- Job: close the cell bay in the underside of a toy robot for children from three years. It may open only with a tool. It must hold 50 N pulling down, spread over its face.
- Datum: middle of the bay's opening, at the chassis underside. Front is −y, up is +z.
- Opening: 12.1 mm wide, 26.1 mm long, in a floor 1.2 mm thick.
- Front: a gap 7.9 mm wide runs from the opening to the floor's edge at y −15.1. Above the floor there, 1.7 mm of height is free. The free width narrows from 8 mm at y −15.1 to 4.4 mm at y −16.9, where a step ends it.
- Back: a recess 6.5 mm wide, up to z 2.9, ends round a 1.6 mm pilot hole at y +16.4.
- Cells: 11.6 mm diameter, lying along y, lowest point at z 1.35. A partition between them at y 0, 1.4 mm thick, comes down to z 2.2 within x ±4.5 and to z 3.4 outside that.
- The table is at z −5.4; stay above z −1.
- 200,000 a year.

A screw at both ends would be safe but slow to open, so I use a hook at the front and one 2 mm screw at the back. The door is moulded in ABS, 11.7 × 25.7 mm and 1.6 mm thick.

The hook is 7.4 mm wide and 1.4 mm thick, which leaves 0.3 mm in the free height. Its front corners are cut at 45 degrees to follow the narrowing gap. With 50 N on the door the hook takes about half, and its 1.6 mm neck sees roughly 23 MPa.

A flat plate would bend too much over 32 mm. The round cells leave two corners free, so a rib 1.1 mm wide and 2.1 mm high runs along each. The rib tops then see about 33 MPa, against some 45 at yield.

The screw's lug is 6.2 mm across. Its 4.2 mm sink puts the head inside the door's face, with 1.2 mm of plastic under it.

The model, in CadQuery:

```python
"""Battery door, where it sits in the robot: z = 0 is the table, and the brief's datum is at (0, 2.8, 5.4)."""

import cadquery as cq

DRAFT = 0.6
LEAD_IN = 0.3
SIDES = (1, -1)
CLEAR_D = 2.4
SINK_D = 4.2
SINK_BOSS_D = 6.2
FOOT_Z = 8.3
FLOOR_Z = 5.4
PLATE_T = 1.2
DOOR_T = 1.6
FLOOR_TOP = FLOOR_Z + PLATE_T
CELL_H = 5.4
CELL_Y = 2.8
PARTITION_T = 1.4
LEAF_RISE = 0.7
BAY_W, BAY_L = 12, PARTITION_T / 2 + 2 * CELL_H + 2 * LEAF_RISE  # from the middle of the partition
DOOR_SCREW_Y = 19.2
SINK_Z = 7.1
DOOR_RIB_X, DOOR_RIB_W, DOOR_RIB_H = 5.2, 1.1, 2.1  # in the two corners under the cells
HOOK_W, HOOK_NECK, HOOK_T, HOOK_L, HOOK_PLAY, HOOK_HEEL = 7.4, 1.6, 1.4, 1.4, 0.3, 1


def both(x, y):
    """A place on the left, and its mirror image on the right."""
    return [(side * x, y) for side in SIDES]


BAY_FRONT = CELL_Y - BAY_L
HOOK_BACK = BAY_FRONT - HOOK_PLAY
HOOK_SEAT = HOOK_BACK - HOOK_NECK - HOOK_PLAY  # the floor's edge, on which the hook lies

under = FLOOR_TOP - DOOR_T


def lug():
    """The battery door's lug, round its screw."""
    return (
        cq.Workplane("XY", origin=(0, DOOR_SCREW_Y - 2, under))
        .slot2D(4 + SINK_BOSS_D, SINK_BOSS_D, 90)
        .extrude(DOOR_T)
    )


plate = cq.Workplane("XY", origin=(0, CELL_Y, under)).rect(BAY_W - 0.3, 2 * BAY_L - 0.1).extrude(DOOR_T)
neck = cq.Workplane("XY", origin=(0, HOOK_BACK - HOOK_NECK, under)).box(
    HOOK_W, HOOK_NECK + 1, DOOR_T, centered=(True, False, False)
)

# the hook lies on the chassis floor
hook = (
    cq.Workplane("XY", origin=(0, HOOK_SEAT - HOOK_L, FLOOR_TOP))
    .box(HOOK_W, HOOK_BACK - HOOK_SEAT + HOOK_L, HOOK_T, centered=(True, False, False))
    .faces("<Y").edges("|Z").chamfer(HOOK_L)  # its corners follow the narrowing gap
    .faces("<Y").edges("<Z").chamfer(LEAD_IN)
    .faces(">Z").edges(">Y").chamfer(HOOK_HEEL)  # its heel passes under the first cell
)

ribs = (
    cq.Workplane("XY", origin=(0, 0, FLOOR_TOP))
    .pushPoints(both(DOOR_RIB_X, CELL_Y))
    .slot2D(2 * BAY_L - 2, DOOR_RIB_W, 90)
    .extrude(DOOR_RIB_H, taper=DRAFT)
)
boss = cq.Workplane("XY", origin=(0, DOOR_SCREW_Y, under)).circle(SINK_BOSS_D / 2).extrude(FOOT_Z - under)

result = (
    plate.union(neck)
    .union(lug())
    .union(hook)
    .union(ribs)
    .union(boss)
    .faces("<Z")
    .workplane(origin=(0, DOOR_SCREW_Y, under))
    .cboreHole(CLEAR_D, SINK_D, SINK_Z - under)
)
```
